This part closes the belt opening in the underside of a bench shaker's plastic base. Positions are from the drive shaft's axis, with x towards the motor.

- The opening has a radius of 36 mm round the shaft and 18 mm round the motor axis at x = 62, joined by tangents.
- Two 5 mm key holes at (62, ±26) must be covered too.
- Bosses for 2.9 mm thread-forming screws stand at (-29, ±29) and (74, ±19.5).
- The underside is 5 mm above the bench; screw heads take 2.4 mm of that.
- Pulleys turn 1.5 mm above the opening's lower face, so nothing may rise into it.
- A fan inside draws air: leave at least 800 mm² open, in gaps too narrow for a finger.
- Service staff remove it to change the belt. It may meet spilt water and ethanol.
- 2,000 a year.

The plate has to be thin, flat and stiff enough to keep fingers off a belt. Galvanised sheet of 0.91 mm does that and leaves 1.7 mm between screw heads and bench. It is laser-cut with no bends, so it needs no tool.

The outline follows the opening with a 10 mm lap: radii of 46 and 28 mm. That puts about 5 mm of metal outside each screw's centre and just covers the two key holes, whose far edges lie at y = 28.5 where the plate reaches 29.3.

Nine slots, 36 x 3 mm at 8 mm pitch, give 9 x 106 = 950 mm² of air. They lie wholly over the opening, and 3 mm stops a finger. The 5 mm webs between them keep the plate in one stiff piece. Holes of 3.4 mm give the 2.9 mm screws 0.25 mm of play all round for the moulded bosses.

The model, in CadQuery:

```python
"""Bottom plate."""

import math
import cadquery as cq

HATCH_R, HATCH_END_R, HATCH_LAP, HATCH_T = 36, 18, 10, 0.91  # belt hatch
MOTOR_X = 62
HATCH_SCREWS = [(x, s * y) for x, y in ((-29, 29), (MOTOR_X + 12, 19.5)) for s in (1, -1)]


def belt_shape(big_r, small_r):
    """The outline round the drive shaft and the motor shaft."""
    sin = (big_r - small_r) / MOTOR_X
    cos = math.sqrt(1 - sin**2)
    a, b = (big_r * sin, big_r * cos), (MOTOR_X + small_r * sin, small_r * cos)
    return (
        cq.Workplane("XY")
        .moveTo(*a)
        .threePointArc((-big_r, 0), (a[0], -a[1]))
        .lineTo(b[0], -b[1])
        .threePointArc((MOTOR_X + small_r, 0), b)
        .close()
    )


result = (
    belt_shape(HATCH_R + HATCH_LAP, HATCH_END_R + HATCH_LAP)
    .extrude(HATCH_T)
    .faces(">Z")
    .workplane(origin=(0, 0, 0))
    .pushPoints(HATCH_SCREWS)
    .hole(2 * 1.7)
    .faces(">Z")
    .workplane(origin=(15, 0, 0))
    .rarray(8, 1, 9, 1)
    .slot2D(36, 3, 90)
    .cutThruAll()
)
```
